From the outermost turn of a foil-wound choke coil, this part carries 100 A of direct current up to a flat link plate. The foil is 80 mm wide; the plate's joint lies 42.7 mm in front of the turn's outer face, with an M6 screw 56 mm along the coil's axis from its middle, beyond the coil's end at 45.5 mm, and the rear of that joint is out of reach once the drive is assembled. Both coils of a drive need one, the second turned by half a turn, which makes 8,000 a year, and the air around them is estimated to reach 70 °C.

Here the current must climb 42.7 mm and step out past the coil's end. A strip of copper ETP, 18 x 3 mm, blanked and folded twice into a Z, does this in one piece with no joint but the weld and the screw. The shape works for both coils, so one tool makes all 8,000.

The foot lies flat on the outer turn for about 70 of the foil's 80 mm, which gives a long weld. The riser stands 20 mm short of the screw, so the nut under the upper tab clears the bend. Inside bend radii are 3 mm, equal to the thickness.

The strip carries 100 / (18 x 3) = 1.9 A/mm². An 8.7 mm hole in the tab takes a pressed-in M6 nut, so the plate is screwed down from the front alone; beside it the figure is 100 / (9.3 x 3) = 3.6 A/mm². Tin, plated on the upper tab before the nut is pressed in, protects the contact face. It can't wait until after the weld, since the wound coil can't go into a plating bath. The foot stays bare, since tin would weaken the weld.

The model, in CadQuery:

```python
"""Finish lead."""

import cadquery as cq
from cadquery.selectors import NearestToPointSelector

CLINCH = {4: (5.4, 7.9, 2), 5: (6.4, 8.7, 2), 6: (8.7, 11, 4)}  # clinch nuts: hole, body, height
DECK_T = 3.5
BAY_Z = 46.5
BAY_TOP = BAY_Z + DECK_T
CORE_Z = 66
STACK = 78
BOBBIN_WALL = 2.3
BOBBIN_FLANGE = 2
BOBBIN_L = 91
COIL_L, COIL_BUILD = BOBBIN_L - 2 * BOBBIN_FLANGE, 9.5
BAR_T = 3
START_Z = STACK + BOBBIN_WALL
FINISH_Z = START_Z + BAR_T + COIL_BUILD
FINISH_LEAD_Y = 56
LEAD_W = 18
BANK_PAD_T = 3
BANK_PAD_SQUEEZE = 0.5
CAN_Z = BAY_TOP + BANK_PAD_T - BANK_PAD_SQUEEZE
CAN_H = 143
CAN_POST = (16, 6)
LINK_Z = CAN_Z + CAN_H + CAN_POST[1]

rise = LINK_Z - BAR_T - CORE_Z - FINISH_Z
knee = FINISH_LEAD_Y - 20

lead = (
    cq.Workplane("YZ")
    .polyline([
        (3 - COIL_L / 2, 0),
        (knee, 0),
        (knee, rise),
        (FINISH_LEAD_Y + 10, rise),
        (FINISH_LEAD_Y + 10, rise + BAR_T),
        (knee - BAR_T, rise + BAR_T),
        (knee - BAR_T, BAR_T),
        (3 - COIL_L / 2, BAR_T),
    ])
    .close()
    .extrude(LEAD_W / 2, both=True)
)

# Inside of the bends, then outside
lead = lead.edges(
    NearestToPointSelector((0, knee - BAR_T, BAR_T)) + NearestToPointSelector((0, knee, rise))
).fillet(BAR_T)
lead = lead.edges(
    NearestToPointSelector((0, knee, 0)) + NearestToPointSelector((0, knee - BAR_T, rise + BAR_T))
).fillet(2 * BAR_T)

lead = lead.faces(">Z").workplane(origin=(0, FINISH_LEAD_Y, 0)).hole(CLINCH[6][0])

result = lead
```
